The oscillator of a proximity sensor sits on a narrow board inside a metal barrel, and picks up disturbance from it. A screen is needed between the two. All positions are measured back from the sensing face.

- The board's nose is 7.4 mm wide and 0.8 mm thick. From 17.5 mm the board widens to 7.8 mm, over a length of 1 mm.
- The screen goes on from the front, over a ferrite core 7.4 mm across whose back lies at 4.8 mm.
- Its front end enters a plastic cup with a bore of 7.67 mm at 5 mm, widening backwards.
- Cover the circuit from 6.5 to 16 mm.
- Stay at least 0.5 mm from the barrel's 9.4 mm bore.
- A fine wire soldered near the rear end grounds it.
- The coil's 800 kHz field must not drive a current round it.
- Resin fixes it in place. Quantity: 100,000 a year.

The room between board and cup is what shapes this part. The nose measures 7.44 mm over its corners and the cup 7.67 mm, so only a film fits. Copper foil 0.05 mm thick, rolled to 7.5 mm inside, is 7.6 mm outside. It slides over core and board and enters the cup, and both ends are centred without a holder. The barrel stays 0.9 mm away.

The tube is 12.5 mm long. It stops where the board begins to widen, at about 17.5 mm, and reaches forwards to 5 mm, 0.2 mm short of the core.

It wraps only 350°. The open seam, about 0.66 mm wide, keeps it from being a closed turn in the coil's field.

The flat shape is a plain rectangle, blanked from foil and formed over a mandrel. Copper takes solder directly. Varnish insulates the rest, since the board's parts lie close inside.

CAD program (build123d, mm):

```python
"""Shield. The board's nose and the cup's bore centre it, well clear of the barrel; the open seam stops current from running round it.

Stands on Z with its front end at z = 0, which lies 5 mm behind the sensing face."""

from build123d import *

SHIELD_D, SHIELD_T, SHIELD_L, SHIELD_WRAP = 7.5, 0.05, 12.5, 350
inner_d = SHIELD_D
thickness = SHIELD_T
length = SHIELD_L
angle = SHIELD_WRAP

with BuildPart() as film:
    with BuildSketch(Plane.XZ.rotated((0, 0, 90 - angle / 2))), Locations((inner_d / 2, 0)):
        Rectangle(thickness, length, align=Align.MIN)
    revolve(axis=Axis.Z, revolution_arc=angle)

result = film.part
```
